We need the left flank of a toy battle robot. It looks like a caterpillar track and shuts in the running wheel. Datum: waist axis at the floor, x left, y rearward, z up.

- Centre strip beside it: ends at x 4.55; runs round radii 11.1 about (y −53, z 15.5), 13.6 about (30.5, 18), 10.6 about (−2, 41).
- Hip: radius 35.9 at z 20, 33.6 at z 44, but cut away right across from 1.4 mm inside the strip's outline; what is left reaches x 32.5.
- Chassis plate: to x 33.4, y −58 to 35, z 2.6 to 4. Screws of 2.3 mm rise at x 29.7, y −46.9 and 6.7, from a seat at z 6.2.
- Wheel: radius 13 about (22.5, 13), to x 33.2; its 3 mm axle ends at x 34.5.
- ABS side panel: inner face x 34.7, 1.2 mm thick, its edge 0.75 mm inside the strip's outline, 2.4 mm pegs at (−40, 23) and (15, 32).
- Gate scars, up to 0.5 proud, on chassis and panel edges at y −15.5.

The 350 g robot falls 0.7 m. 100,000 a year.

The shell has to hide a wheel, take a panel and survive a fall on its edge. I mould it in ABS, which bonds to the ABS panel with solvent.

The outline follows the strip's three rounds, 2.9 mm further out, and so clears the floor by 1.5 mm. Twenty-six ribs, 2.6 mm wide and 1 mm high, make the track. They run across the band, so the mould can open sideways along x without slides for them. The band is about 2.1 mm thick.

A 1.3 mm web at x 33.4 ties the band together. It keeps the wheel on its axle, 0.2 mm clear of its hub, and has holes for the axle's end and the panel's pegs. Two lugs on the web take the screws from below.

The band is notched round chassis and hip. The chassis notch leans 3 degrees, because the mould's halves shut on each other there. Small pockets clear the gate scars.

CAD program (CadQuery, mm):

```python
"""Left track."""

import math
import cadquery as cq

ARC = "arc"                     # marks the middle point of an arc in an outline
RIB_DRAFT = 0.6
SHUT_OFF = 3                    # lean of an edge along which the mould's halves shut on each other
FILLET = 0.6                    # in the corners between walls
PLAY = 0.2                      # between mouldings that run on each other
PILOT_D = 1.8
CLEAR_D = 2.5
TRACK_ROUNDS = [(-53, 15.5, 14), (30.5, 18, 16.5), (-2, 41, 13.5)]
TRACK_IN, TRACK_PARTING, TRACK_OUT = 4.6, 8, 42.6
TRACK_RIBS, TRACK_FIRST_RIB, TRACK_RIB_H, TRACK_RIB_W = 26, 5.5, 1.0, 2.6
TRACK_EDGE, TRACK_INSIDE = 2.5, 3.1                 # how far under the ribs' tips the bevelled edges and the band's inside lie
WEB_X, WEB_T = 33.4, 1.3
PANEL_X = WEB_X + WEB_T
PANEL_T = 1.2
PANEL_DEPTH = 3.65
PANEL_PEGS = [(-40, 23), (15, 32)]
GATE_Y, GATE_HALF, GATE_ROOM = -15.5, 3, 0.7        # the track stands clear of the gate scars of chassis and panel
COWL_TOP = 65
COWL_PROFILE = [(0, 20), (35.5, 20), (35.3, 27), (33.2, 44, ARC), (26.2, 60.4), (24.1, 60.7), (23.2, COWL_TOP), (0, COWL_TOP)]
COWL_PANEL_H = 0.4
FLOOR_FRONT = -58
FLOOR_REAR = 35
AXLE_Y = 22.5
AXLE_D = 3
WHEEL_R = 13
TRACK_SCREW_X, TRACK_SEAT_Z, TRACK_LUGS = 29.7, 6.2, [(-46.9, 25), (6.7, 38)]      # y of each lug, top of its rib


def tan(degrees):
    return math.tan(math.radians(degrees))


def polar(r, degrees, about=(0, 0)):
    return about[0] + r * math.cos(math.radians(degrees)), about[1] + r * math.sin(math.radians(degrees))


def edges_of(points):
    """The edges of an outline of (radius, level), in the XZ plane."""
    spots, edges = [cq.Vector(p[0], 0, p[1]) for p in points], []
    for i, p in enumerate(points):
        j, k = (i + 1) % len(points), (i + 2) % len(points)
        if len(p) == 2:
            edges.append(cq.Edge.makeThreePointArc(spots[i], spots[j], spots[k]) if len(points[j]) == 3 else cq.Edge.makeLine(spots[i], spots[j]))
    return edges


def inset(points, by):
    """The outline, which runs anticlockwise, moved in by so much all round."""
    edges, moved, k = edges_of(points), [], -1

    def inward(edge, t):
        return edge.tangentAt(t).cross(cq.Vector(0, 1, 0))

    for p in points:
        if len(p) == 2:
            k += 1
            a, b = inward(edges[k - 1], 1), inward(edges[k], 0)
            way = (a + b) * (1 / (1 + a.dot(b)))
        else:
            way = inward(edges[k], 0.5)
            middle = edges[k].positionAt(0.5)
            p = (middle.x, middle.z, ARC)
        moved.append((p[0] + by * way.x, p[1] + by * way.z, *p[2:]))
    return moved


def block(y0, y1, z0, z1, a, b, draft):
    """A rectangle at x = a, drawn to x = b and leaning in by the draft."""
    lean = abs(b - a) * tan(draft)
    return (
        cq.Workplane("YZ", origin=(a, (y0 + y1) / 2, (z0 + z1) / 2))
        .rect(y1 - y0, z1 - z0)
        .workplane(offset=b - a)
        .rect(y1 - y0 - 2 * lean, z1 - z0 - 2 * lean)
        .loft(ruled=True)
    )


def rib(y0, y1, z0, z1, tip, root):
    return block(y0, y1, z0, z1, tip, root, -RIB_DRAFT)


def pilot_hole(at, mouth, depth):
    """Cored hole for a thread-forming screw, with its lead-in."""
    r = PILOT_D / 2
    return (
        cq.Workplane("XZ")
        .polyline([
            (0, mouth - 0.5),
            (r + 0.3, mouth - 0.5),
            (r + 0.3, mouth),
            (r + 0.04, mouth + 0.3),
            (r + 0.04 - depth * tan(0.55), mouth + depth),
            (0, mouth + depth),
        ])
        .close()
        .revolve(360, (0, 0), (0, 1))
        .rotate((0, 0, 0), (0, 0, 1), 37)
        .translate((*at, 0))
    )


def tangent_way(a, b):
    """Outward direction of the straight run from round a to round b, each (u, v, radius)."""
    return math.degrees(math.atan2(b[1] - a[1], b[0] - a[0]) - math.acos((a[2] - b[2]) / math.dist(a[:2], b[:2])))


def belt_outline(rounds, x=0.0, by=0.0):
    """The outline at x of a belt laid round these rounds, so far inside it."""
    belt = cq.Workplane("YZ", origin=(x, 0, 0))
    for i, (u, v, r) in enumerate(rounds):
        before, after = rounds[i - 1], rounds[(i + 1) % len(rounds)]
        start = tangent_way(before, (u, v, r))
        end = start + (tangent_way((u, v, r), after) - start) % 360
        first = polar(r - by, start, (u, v))
        belt = belt.lineTo(*first) if i else belt.moveTo(*first)
        belt = belt.threePointArc(polar(r - by, (start + end) / 2, (u, v)), polar(r - by, end, (u, v)))
    return belt.close().val()


def track_body(stations):
    """A solid through the track's outline at each (x, depth under the ribs' tips)."""
    return cq.Workplane(obj=cq.Solid.makeLoft([belt_outline(TRACK_ROUNDS, x, by) for x, by in stations], True))


def track_lean(x):
    return (x - TRACK_PARTING) * tan(RIB_DRAFT)


def track_ribs():
    path, far, ribs = belt_outline(TRACK_ROUNDS, by=TRACK_RIB_H), TRACK_OUT - 2.6, []
    sections = [(TRACK_IN + 1.6, 0.1, -0.9), (TRACK_PARTING, 0, TRACK_RIB_H), (far, track_lean(far), TRACK_RIB_H - track_lean(far)), (TRACK_OUT - 1.2, 0.5, -0.92)]
    for k in range(TRACK_RIBS):
        run = TRACK_FIRST_RIB / path.Length() + k / TRACK_RIBS
        spot, way = path.positionAt(run), path.tangentAt(run)
        out = way.cross(cq.Vector(1, 0, 0))
        wires = []
        for x, narrow, high in sections:
            half = TRACK_RIB_W / 2 - narrow
            corners = [
                cq.Vector(x, 0, 0) + spot + way * u + out * v
                for u, v in ((-half - 0.7, -1), (half + 0.7, -1), (half, high), (-half, high))
            ]
            wires.append(cq.Wire.makePolygon(corners, close=True))
        ribs.append(cq.Solid.makeLoft(wires, True))
    return cq.Workplane().newObject(ribs)


def cowl_body(wall=0.0):
    profile = [(q[0] if p[0] else 0, *q[1:]) for p, q in zip(COWL_PROFILE, inset(COWL_PROFILE, wall))]
    return (
        cq.Workplane("XZ")
        .add(cq.Wire.assembleEdges(edges_of(profile)))
        .toPending()
        .revolve(360, (0, 0), (0, 1))
        .rotate((0, 0, 0), (0, 0, 1), 10)
    )


PANEL_FOOT = TRACK_ROUNDS[0][1] - TRACK_ROUNDS[0][2] + PANEL_DEPTH


def chassis_notch():
    return block(FLOOR_FRONT - PLAY, FLOOR_REAR + PLAY, -4, 8, WEB_X, 2, -SHUT_OFF)


def gate_pockets():
    """One beside the chassis' edge, and one through the web under the panel's."""
    pockets = [(0, WEB_X + GATE_ROOM), (PANEL_FOOT - GATE_ROOM, PANEL_X + PANEL_T + PLAY)]
    return [block(GATE_Y - GATE_HALF, GATE_Y + GATE_HALF, low, PANEL_FOOT + GATE_ROOM, WEB_X, deep, SHUT_OFF) for low, deep in pockets]


def cowl_notch():
    inner_side = cq.Workplane("YZ", origin=(WEB_X - 0.2, 0, 0)).rect(800, 800).extrude(-400)
    return cowl_body(-COWL_PANEL_H - 0.15).intersect(inner_side)


def make_left_track():
    shoulder = TRACK_OUT - 2.4
    track = track_body([(TRACK_IN, TRACK_EDGE), (TRACK_PARTING, TRACK_RIB_H), (shoulder, TRACK_RIB_H + track_lean(shoulder)), (TRACK_OUT, TRACK_EDGE)])
    track = track.union(track_ribs())

    inside = track_body([(TRACK_IN, TRACK_INSIDE), (WEB_X, TRACK_INSIDE + track_lean(WEB_X + 4))])
    track = track.cut(inside.edges(">X").fillet(FILLET))
    panel_room = track_body([(PANEL_X, PANEL_DEPTH - 0.15), (TRACK_OUT, PANEL_DEPTH - 0.35)])
    track = track.cut(panel_room.edges("<X").fillet(FILLET))

    for notch in [cowl_notch(), chassis_notch(), *gate_pockets()]:
        track = track.cut(notch)

    for y, top in TRACK_LUGS:                   # screwed to the chassis from below
        track = track.union(rib(y - 2.35, y + 2.35, TRACK_SEAT_Z + 0.03, TRACK_SEAT_Z + 8.6, TRACK_SCREW_X - 2.4, WEB_X))
        track = track.union(rib(y - 0.55, y + 0.55, TRACK_SEAT_Z + 8, top, WEB_X - 4.5, WEB_X))
    for y, top in TRACK_LUGS:
        track = track.cut(pilot_hole((TRACK_SCREW_X, y), TRACK_SEAT_Z, 7.4))

    holes = (                                   # holes for the panel's pegs and the axle
        cq.Workplane("YZ", origin=(WEB_X, 0, 0))
        .pushPoints(PANEL_PEGS)
        .circle(CLEAR_D / 2)
        .moveTo(AXLE_Y, WHEEL_R)
        .circle(AXLE_D / 2 + 0.1)
        .extrude(WEB_T)
    )
    return track.cut(holes)


result = make_left_track()
```
